Between a robot's elbow and its forearm sits a hollow reducer whose own bearings are too weak for the forearm's tilt. A crossed-roller ring takes the tilt instead. Design the piece that carries this ring.

Datum is the front face of the reducer's fixed case. The case is Ø147 and reaches 17 back to the elbow, which has eight M6 threads on Ø134, from 22.5°. The reducer's Ø96 output stands 4 proud, and a Ø70 hub turns on it and runs forward through the middle. The ring is 76 × 146 × 16, with its back at +15. Its inner ring is Ø110 outside, stands still and has twelve holes for M5 on Ø88. Its outer ring turns.

Tilt is 400 N m at rest and 1200 in hard starts. Old grease must be able to leave from in front of the reducer's output. The outside shows, and gets dust and spray. 400 a year.

Everything here is round and about one axis, so the flange is turned from hollow C45 bar. Steel also gives the ring a stiff seat and strong threads.

A skirt slips over the reducer's case and centres on its Ø147. At the front a short pilot centres the ring's bore. Both pilots are ground in one chucking, so the two bearings share an axis. A Ø108 boss, 2 mm high, lets only the still inner ring bear.

Eight M6 pass through flange and case into the elbow. At 1200 N m the worst one sees 4 × 1200/(8 × 0.134) = 4.5 kN. Their heads are sunk below the face, since the turning ring covers them. The twelve M5 see about as much, and hold in the 9 mm of steel between the ring's seat and the pocket behind it.

Inside, a Ø102 pocket 6 deep clears the turning output, and a Ø71.5 bore the hub. A Ø4 hole leads from the pocket to the rim, where an M6 thread takes a drain plug.

C45 rusts, so the outside is painted, but not the pilots and seats. The faces against case and ring lie on a film of sealant, which keeps the grease in and the spray out.

The part in FreeCAD (millimetres):

```python
"""J4 bearing flange. z = 0 is the front face of the reducer's case, and the ring lies toward +z."""

import math
import FreeCAD as App
import Part
from FreeCAD import Vector

PRESS = 0.02
EDGE = 0.5
PITCH = {5: 0.8, 6: 1}
CLEAR = {6: 6.6}
DRILL_POINT = 140
J4_RING_R = 76
J4_CASE_X = -170
ROLLER_RING, ROLLER_RING_X, ROLLER_GAP = (76, 146, 16), -202, 2  # the forearm's bearing: bore, outside, width; its rear face, counted like J4_CASE_X from the elbow's axis, with forward negative; and the gap behind it
DISC_HUB = 70


def polar(r, degrees):
    return r * math.cos(math.radians(degrees)), r * math.sin(math.radians(degrees))


def ring(count, circle, start=0):
    return [polar(circle / 2, start + k * 360 / count) for k in range(count)]


# The reducer's case (diameter, thickness), its screws and its output's diameter
J4_RV_D, J4_RV_T = 147, 17
J4_RV_BOLTS = ring(8, 134, 22.5)
J4_RV_OUT = 96
J4_DRAIN = 4
ROLLER_BOLTS = ring(12, 88, 15)


def lathe(points):
    """Revolves corners (radius, height) about the z axis."""
    corners = [Vector(r, 0, z) for r, z in points]
    section = Part.Face(Part.makePolygon(corners + corners[:1]))
    return section.revolve(Vector(0, 0, 0), Vector(0, 0, 1), 360)


def drilled(*steps):
    """A drill's shape down from z = 0, in steps (diameter, depth). It also reaches 1 mm above the face."""
    corners, top = [(0, 1)], -1
    for size, bottom in steps:
        corners += [(size / 2, -top), (size / 2, -bottom)]
        top = bottom
    d, depth = steps[-1]
    return lathe(corners + [(0, -depth - d / 2 / math.tan(math.radians(DRILL_POINT / 2)))])


def tapped(d, depth, runout=2.5):
    """A tapped hole is drilled runout pitches deeper than the tap goes."""
    pitch = PITCH[d]
    return drilled((d, depth), (d - pitch, depth + runout * pitch))


ROLLER_SEAT_Z = J4_CASE_X - J4_RV_T - ROLLER_RING_X
ROLLER_FLANGE_T, ROLLER_PILOT, SKIRT_Z, CASE_SCREW_Z = ROLLER_SEAT_Z - ROLLER_GAP, 4, 0.5 - J4_RV_T, 6


def make_bearing_flange():
    top = ROLLER_SEAT_Z + ROLLER_PILOT
    seat_r = 108 / 2
    pilot_r = (ROLLER_RING[0] - PRESS) / 2
    case_r = (J4_RV_D + PRESS) / 2
    out_r = (J4_RV_OUT + 6) / 2
    hub_r = (DISC_HUB + 1.5) / 2

    # Outside, from the low end to the high end
    outside = [
        (J4_RING_R - EDGE, SKIRT_Z),
        (J4_RING_R, SKIRT_Z + EDGE),
        (J4_RING_R, ROLLER_FLANGE_T - EDGE),
        (J4_RING_R - EDGE, ROLLER_FLANGE_T),
        (seat_r, ROLLER_FLANGE_T),
        (seat_r, ROLLER_SEAT_Z - EDGE),
        (seat_r - EDGE, ROLLER_SEAT_Z),
        (pilot_r, ROLLER_SEAT_Z),
        (pilot_r, top - EDGE),
        (pilot_r - EDGE, top),
    ]
    # Inside, from the high end to the low end
    inside = [
        (hub_r + EDGE, top),
        (hub_r, top - EDGE),
        (hub_r, 6 + EDGE),
        (hub_r + EDGE, 6),
        (out_r, 6),
        (out_r, EDGE),
        (out_r + EDGE, 0),
        (case_r, 0),
        (case_r, SKIRT_Z + EDGE),
        (case_r + EDGE, SKIRT_Z),
    ]
    piece = lathe(outside + inside)

    # case screws
    screw = drilled((11, ROLLER_FLANGE_T - CASE_SCREW_Z), (CLEAR[6], ROLLER_FLANGE_T + 0.5))
    piece = piece.cut([screw.translated(Vector(x, y, ROLLER_FLANGE_T)) for x, y in J4_RV_BOLTS])

    # bearing
    screw = tapped(5, 11.5)
    piece = piece.cut([screw.translated(Vector(x, y, ROLLER_SEAT_Z)) for x, y in ROLLER_BOLTS])

    # drain way, then drain plug
    port = App.Placement(Vector(0, J4_RING_R, 5.5), App.Rotation(Vector(1, 0, 0), -90))
    for hole in (drilled((J4_DRAIN, J4_RING_R - J4_RV_OUT / 2)), tapped(6, 9)):
        piece = piece.cut(hole.transformed(port.toMatrix()))
    return piece


result = make_bearing_flange()
Part.show(result)
```
